An angle encoder reads a small magnet that turns with the end of a robot's shoulder shaft. This part carries the magnet.

Datum: the shaft's end face, z away from the shaft.
- Shaft: alloy steel, 12 mm, with a blind bore 6.1 mm wide and 2.5 deep in its end.
- Magnet: a disc 6 mm wide and 3 thick, magnetised across.
- Encoder: its face lies at z = 8 and wants the magnet 0.5 to 2 mm away, centred. It looks through a 16 mm hole in its bracket.
- Steel close behind the magnet weakens the field that the encoder reads.
- Slow turning, no load, no adjustment in service.
- Yearly need: 200.

Set straight into the steel bore, the magnet would have its field shorted by the shaft. So the mount is non-magnetic, and it stands the magnet off. Brass turns cleanly at this size.

A 6 mm spigot, 2 mm long, centres the mount in the shaft's bore and leaves room for adhesive below it. The body is 9 mm across, which leaves a wall of about 1.5 mm round the magnet and is well inside the 16 mm hole that it faces.

The body is 6 mm long with a flat-bottomed pocket 2.5 deep, so the magnet's back lies 3.5 mm from the steel. The magnet stands 0.5 mm proud, at z = 6.5, and the encoder's gap is 1.5 mm, within its range. With no load, glue holds both joints.

The model, in CadQuery:

```python
"""Magnet mount. Holds the encoder's magnet off the steel shaft, which would short its field."""

import cadquery as cq

MAGNET_D = 6
MAGNET_SUNK = 2.5
MOUNT_D, MOUNT_L = 9, 6  # the magnet's brass mount

pocket, r = MAGNET_D / 2 + 0.05, MOUNT_D / 2

result = (
    cq.Workplane("XY")
    .circle(r)
    .extrude(MOUNT_L)
    .faces(">Z")
    .workplane()
    .hole(2 * pocket, MAGNET_SUNK)
    .faces("<Z")
    .workplane()
    .circle(MAGNET_D / 2)
    .extrude(MAGNET_SUNK - 0.5)
)
```
